This part closes the rear of a washed-down 80 mm square motor (IP65), holds the rear bearing and carries an angle sensor's board. Datum: the housing's rear face and the shaft's axis; plus is rearward.

- Housing: bore 75.2 mm; M4 threads at (±21.5, ±35.2). Its rear end is 78.3 mm across, with a flat ridge 50.3 mm wide on each of its four sides; between the ridges the corners are cut back to a radius of 39 mm about the axis, and a key must pass there to the four M6 bolts of the motor's front flange, on a 90 mm circle.
- Bearing: 35 mm outside, from -8 to +3, free to slide; behind it a wave washer in a 1 mm gap, pressing with 60 N. Radial load 171 N.
- Inside: a wiring board with a 48.4 mm bore ends at -6.3; wires on it reach -4.5 outside that bore.
- A 12 mm hub on the shaft passes through, from +4 to +15.
- Sensor board: underside at +17.5, 2.7 mm holes at (±12.5, ±12.5).
- A round cover, radius 36, seals on a flat face at +7, with M3 screws on radius 31 at 45 degrees.
- Up to 105 C; 20,000 a year.

The bearing seat must run true to the housing, and the rest is plate, bosses and posts. That suits a pressure die casting in A380 with the seat, spigot and joint face turned in one set-up.

The plate is hollowed from inside to 3.5 mm, which keeps the walls even. A hub 3.3 mm thick at its end reaches in to -8.5, through the wiring board's bore. Its 35.01 mm seat lets the bearing slide, and its floor at +4 leaves the washer's 1 mm. A 20 mm hole clears the rotating hub.

The spigot is 75.16 mm across. A groove 73.6 mm in diameter squeezes a 1 mm O-ring by a fifth, and the M4 holes lie outside that seal. The cover's M3 threads are blind, in bosses that reach inward, so no water passes them. Four posts 10.5 mm high, with M2.5 threads, carry the sensor board at +17.5.

CAD program (build123d, mm):

```python
"""Rear shield."""

import math
from functools import cache
from build123d import *

ON = (Align.CENTER, Align.CENTER, Align.MIN)
CUT = Mode.SUBTRACT


def tan(degrees):
    return math.tan(math.radians(degrees))


def polar(radius, degrees):
    return radius * math.cos(math.radians(degrees)), radius * math.sin(math.radians(degrees))


def corners(x, y):
    return [(x, y), (-x, y), (-x, -y), (x, -y)]


FRAME = 80
HOUSING_L = 81
HOUSING_DRAFT = 0.6
RIDGE, BARREL_R, RIDGE_R, CHANNEL_R = 26, 39.9, 1.5, 3  # the barrel clears the heads of M6 socket screws, 10 across
STOCK = 0.5
LEAD_IN = 0.5
REAR_BEARING, REAR_BEARING_Z = (15, 21.4, 35, 11), 73  # 6202
SPIGOT_D = 75.2
SPIGOT_L = 3.5
CASE_SCREWS = corners(21.5, 35.2)
SHIELD_T, SHIELD_FLOOR, SHIELD_HUB_R, SHIELD_RING_R, SHIELD_HOLE, SHIELD_DRAFT = 7, 3.5, 20.8, 34.8, 20, 2
WAVE_GAP = 1
O_GROOVE_D = 73.6
O_GROOVE_W = 1.4
O_Z = -1.6
ENCODER_POSTS = corners(12.5, 12.5)
ENCODER_POST_D = 5.5
ENCODER_Z = 98.5
COVER_SCREWS = [polar(31, 45 + 90 * k) for k in range(4)]


def turned(profile):
    """A solid of revolution about Z through (radius, z) points."""
    with BuildPart() as p:
        with BuildSketch(Plane.XZ):
            Polygon(*profile, align=None)
        revolve(axis=Axis.Z)
    return p.part


def tapped_hole(d, pitch, depth, spare=3):
    """A blind tapped hole down from z = 0: the thread, then so many spare pitches of the tap drill, and its point."""
    core, end = (d - pitch) / 2, depth + spare * pitch
    return turned([(0, 0), (d / 2, 0), (d / 2, -depth), (core, -depth), (core, -end), (0, -end - core * tan(20))])


def frame_section(inset):
    """The square frame with its four corner channels, which leave a key's way to the flange bolts."""
    half, ridge = FRAME / 2 - inset, RIDGE - inset
    with BuildSketch() as s:
        Circle(BARREL_R - inset)
        Rectangle(2 * half, 2 * half, mode=Mode.INTERSECT)
        Rectangle(2 * half, 2 * ridge)
        Rectangle(2 * ridge, 2 * half)
        fillet([v for v in s.vertices() if math.hypot(v.X, v.Y) > BARREL_R + 1], RIDGE_R)
        fillet([v for v in s.vertices() if math.hypot(v.X, v.Y) < BARREL_R + 0.1], CHANNEL_R)
    return s.sketch


SHIELD_HUB_END = REAR_BEARING_Z - HOUSING_L - LEAD_IN
SHIELD_SEAT_END = REAR_BEARING_Z - HOUSING_L + REAR_BEARING[3] + WAVE_GAP
SHIELD_SPIGOT_R, SHIELD_SEAT_R = SPIGOT_D / 2 - 0.02, REAR_BEARING[2] / 2 + 0.005
COVER_TAP, ENCODER_TAP = 6, 6


@cache
def shield_casting():
    seat, lean = REAR_BEARING[2] / 2 - STOCK, (SHIELD_FLOOR - SHIELD_HUB_END) * tan(3)
    with BuildPart() as p:
        with BuildSketch(Plane.XY.offset(-STOCK)):
            add(frame_section(HOUSING_L * tan(HOUSING_DRAFT)))
        extrude(amount=SHIELD_T + STOCK, taper=SHIELD_DRAFT)
        add(turned([(0, -STOCK), (SPIGOT_D / 2 + STOCK, -STOCK), (SPIGOT_D / 2 + 0.3, -SPIGOT_L), (0, -SPIGOT_L)]))
        add(turned([(0, -SPIGOT_L), (SHIELD_RING_R, -SPIGOT_L), (SHIELD_RING_R - 0.4, SHIELD_FLOOR - 0.8), (SHIELD_RING_R - 1.2, SHIELD_FLOOR), (0, SHIELD_FLOOR)]), mode=CUT)
        add(turned([(0, SHIELD_HUB_END), (SHIELD_HUB_R, SHIELD_HUB_END), (SHIELD_HUB_R + lean, SHIELD_FLOOR - 0.8), (SHIELD_HUB_R + lean + 0.8, SHIELD_FLOOR), (0, SHIELD_FLOOR)]))
        add(turned([(0, SHIELD_HUB_END), (seat + 0.1, SHIELD_HUB_END), (seat + 0.1 - lean, SHIELD_SEAT_END - STOCK), (SHIELD_HOLE / 2 + 0.3, SHIELD_SEAT_END - STOCK),
                    (SHIELD_HOLE / 2, SHIELD_T), (0, SHIELD_T)]), mode=CUT)
        with BuildSketch(Plane.XY.offset(SHIELD_FLOOR)):
            with PolarLocations(math.hypot(*COVER_SCREWS[0]) + 3, 4, 45):
                RectangleRounded(13.4, 7.4, 3.6)
            Circle(SHIELD_RING_R + 1.5, mode=Mode.INTERSECT)
        extrude(amount=-SHIELD_FLOOR - 3, taper=3.5)
        with Locations(*[(x, y, SHIELD_T) for x, y in ENCODER_POSTS]):
            Cone(ENCODER_POST_D / 2 + 0.5, ENCODER_POST_D / 2, ENCODER_Z - HOUSING_L - SHIELD_T, align=ON)
    return p.part


spigot, seat = SHIELD_SPIGOT_R, SHIELD_SEAT_R
with BuildPart() as p:
    add(shield_casting())
    add(turned([(spigot - 0.3, -SPIGOT_L), (spigot, 0.3 - SPIGOT_L), (spigot, O_Z - O_GROOVE_W / 2), (O_GROOVE_D / 2, O_Z - O_GROOVE_W / 2),
                (O_GROOVE_D / 2, O_Z + O_GROOVE_W / 2), (spigot, O_Z + O_GROOVE_W / 2), (spigot, 0), (FRAME, 0), (FRAME, -SPIGOT_L)]), mode=CUT)
    add(turned([(0, SHIELD_HUB_END), (seat + LEAD_IN, SHIELD_HUB_END), (seat, SHIELD_HUB_END + LEAD_IN), (seat, SHIELD_SEAT_END), (0, SHIELD_SEAT_END)]), mode=CUT)
    with Locations(*CASE_SCREWS):
        Cylinder(4.5 / 2, SHIELD_T, align=ON, mode=CUT)
    m3, m25 = tapped_hole(3, 0.5, COVER_TAP), tapped_hole(2.5, 0.45, ENCODER_TAP)
    with Locations(*[(x, y, SHIELD_T) for x, y in COVER_SCREWS]):
        add(m3, mode=CUT)
    with Locations(*[(x, y, ENCODER_Z - HOUSING_L) for x, y in ENCODER_POSTS]):
        add(m25, mode=CUT)

result = p.part
```
